A plastic door hangs on two lift-off hinges. The part wanted joins each hinge's moving leaf to the door; 600 a year.

Datum for each hinge: x = 0 on its pin and positive toward the door, y = 0 at the leaf's middle and positive upward, z = 0 at the cabinet's flat front. The pin's axis is at z 8.5. The leaf reaches from x −6.5 to 13 and y ±15.25. Its top, at z 15, has M4 threads at x 7.5, y ±9.25. It turns on the end of the hinge's fixed half, which lies below y −15.25 and reaches from x −6.5 to 13 and from z 0 to 15. The door begins at x 20. Its face is at z −0.5, with 4.5 mm holes at x 33, y ±19.5; a rubber washer 0.5 mm thick at each hole brings the mounting face to z 0. Two pins, 2 mm across and 4 mm long, are pressed into your part at x 39, y 12.5 and −4.5, from z 0 outward.

The door must open to 144 degrees. There a rubber bumper, 12 across and 6 high, stuck on your part's outer side at x 12, y 0, lands on the cabinet's front. Someone pushing on the open door then loads each hinge with 3.75 N m. It is in plain view and gets splashed.

Leaf and door lie 15 mm apart in height, so the plate is cranked: one flange on the leaf, a web down at x 21, and a pad on the door.

The free end of the upper flange decides how far the door opens. If it covered the whole leaf, its edge would strike the cabinet at about 103 degrees. Cut back to x 2, it stays clear of the cabinet until past 160, and the bumper lands first.

From about 124 degrees the flange's heel swings over the end of the hinge's fixed half. A flange as wide as the leaf would have no gap there, and the coat and 0.25 mm of play in the screw holes would let it catch before the stop at 144. So the bent strip reaches only to y ±14.5, and the gap of 0.75 mm takes up both.

At that stop the 29 mm wide web bends with 3,750 / 43.5 = 86 MPa, which 3 mm of S355 bears easily. The pad widens to 51 mm to spread the load over the door. It does so 0.5 mm beyond the bend, so the bend has an even width.

The plate is laser cut, bent with 3 mm inner radii, tumbled and powder coated black. All screw holes are 4.5 mm. The pad also has two reamed seats for 2 mm pins.

The part in CadQuery (millimetres):

```python
"""Hinge plate."""

import cadquery as cq

HINGE_OUT = 8.5
HINGE_R = 6.5
HINGE_HALF = 15.25
STRIP_HALF = HINGE_HALF - 0.75  # the bent strip's heel swings over the end of the hinge's fixed half
HINGE_SCREW_X, HINGE_SCREW_Z, DOOR_PLATE_T = 7.5, 9.25, 3
HINGE_CRANK, HINGE_PAD, HINGE_DOOR_X = 21, 42, 33
DOOR_SCREW_Z, PAD_HALF, PAD_PINS = 19.5, 25.5, [(39, 12.5), (39, -4.5)]
HINGE_HEEL = 2
CLEAR = {2.5: 2.9, 3: 3.4, 4: 4.5, 5: 5.5}
PIN_SEAT = 1.98

top = HINGE_OUT + HINGE_R
t = DOOR_PLATE_T

# The section of a bent sheet; the inner radius is t.
strip = (
    cq.Workplane("XZ")
    .moveTo(HINGE_HEEL, top)
    .lineTo(HINGE_CRANK - t, top)
    .tangentArcPoint((t, -t))
    .lineTo(HINGE_CRANK, 2 * t)
    .tangentArcPoint((2 * t, -2 * t))
    .lineTo(HINGE_PAD, 0)
    .lineTo(HINGE_PAD, t)
    .lineTo(HINGE_CRANK + 2 * t, t)
    .tangentArcPoint((-t, t))
    .lineTo(HINGE_CRANK + t, top - t)
    .tangentArcPoint((-2 * t, 2 * t))
    .lineTo(HINGE_HEEL, top + t)
    .close()
    .extrude(STRIP_HALF, both=True)
)

pad_start = HINGE_CRANK + 2 * t + 0.5
pad = (
    cq.Workplane("XY")
    .box(HINGE_PAD - pad_start, 2 * PAD_HALF, t, centered=(False, True, False))
    .edges("|Z")
    .fillet(3)
    .translate((pad_start, 0, 0))
)

screw_holes = (
    cq.Workplane("XY")
    .pushPoints(
        [(HINGE_SCREW_X, s * HINGE_SCREW_Z) for s in (-1, 1)]
        + [(HINGE_DOOR_X, s * DOOR_SCREW_Z) for s in (-1, 1)]
    )
    .circle(CLEAR[4] / 2)
    .extrude(top + t)
)
pin_holes = cq.Workplane("XY").pushPoints(PAD_PINS).circle(PIN_SEAT / 2).extrude(t)

result = strip.union(pad).cut(screw_holes).cut(pin_holes)
```
